Each end of a plotter's two drive belts passes through a 3 x 7 mm slot in a carriage plate and is gripped behind it between two jaws; this is the jaw on the carriage's inner side, the one that the clamp screws thread into, 6,000 a year. The belt is GT2, 6 mm wide, with teeth at 2 mm pitch, 0.7 high, 1.2 wide at the root and 0.6 at the tip, and it pulls the jaws against the plate with up to 48 N; at two of the four ends its teeth face this jaw, at the other two its back does. The opposite plate is 24 mm away and carries an equal pair of jaws that overlaps this one in height, and a wheel turns 4.5 mm inward of the belt.

The grip must come from the teeth, so the jaw has six grooves in the belt's own form with 0.05 mm of play a side. The sixth runs out through the jaw's free end, but keeps the flank that the belt pulls on. At 48 N each tooth carries 8 N. Where the belt's back faces this jaw, the lands between the grooves press on it, so one part serves all four ends.

Straight grooves at constant pitch are an extruded section. At 6,000 a year a small die pays, and each jaw is then a saw cut and two threaded holes in 6063 aluminium, anodised black. With both its flanks, the sixth groove would leave a lip 0.05 mm thick and 0.12 mm high at the free end, too thin to extrude, so its floor runs out level through the end, 0.7 mm deep.

Two jaws share the 24 mm between the plates, so each is 11.8 mm long and they miss by 0.4 mm. The thickness of 3.7 mm leaves 0.8 mm to the wheel. The height of 13.4 mm bears on the plate for 3.2 mm above and below the slot. It also makes room for M2 threads 4.2 mm from the middle, whose edges pass the belt by 0.2 mm.

The part in CadQuery (millimetres):

```python
"""Inner belt jaw."""

import cadquery as cq

PITCH = 2
TOOTH_H = 0.7
TOOTH_ROOT = 1.2
TOOTH_TIP = 0.6
JAW_L, JAW_H, JAW_T, JAW_TEETH, JAW_LEAD, JAW_PLAY = 11.8, 13.4, 3.7, 6, 1.4, 0.05  # a pair of toothed jaws grips each belt end behind its slot
JAW_SCREWS = [(JAW_LEAD + 2.5 * PITCH, side * 4.2) for side in (-1, 1)]


def jaw_section():
    """x = 0 is the end that bears on the carriage plate; the grooves for the GT2 teeth open toward +y."""
    root, tip = TOOTH_ROOT / 2 + JAW_PLAY, TOOTH_TIP / 2 + JAW_PLAY
    points = [(0, -JAW_T), (0, 0)]
    for k in range(JAW_TEETH - 1):
        x = JAW_LEAD + k * PITCH
        points += [(x - root, 0), (x - tip, -TOOTH_H), (x + tip, -TOOTH_H), (x + root, 0)]
    x = JAW_LEAD + (JAW_TEETH - 1) * PITCH  # the last groove's floor runs out through the free end, as a lip there would be too thin to extrude
    points += [(x - root, 0), (x - tip, -TOOTH_H), (JAW_L, -TOOTH_H), (JAW_L, -JAW_T)]
    return cq.Workplane("XY").polyline(points).close()


hole = 2

jaw = jaw_section().extrude(JAW_H / 2, both=True)
screw_holes = cq.Workplane("XZ").pushPoints(JAW_SCREWS).circle(hole / 2).extrude(JAW_T)

result = jaw.cut(screw_holes)
```
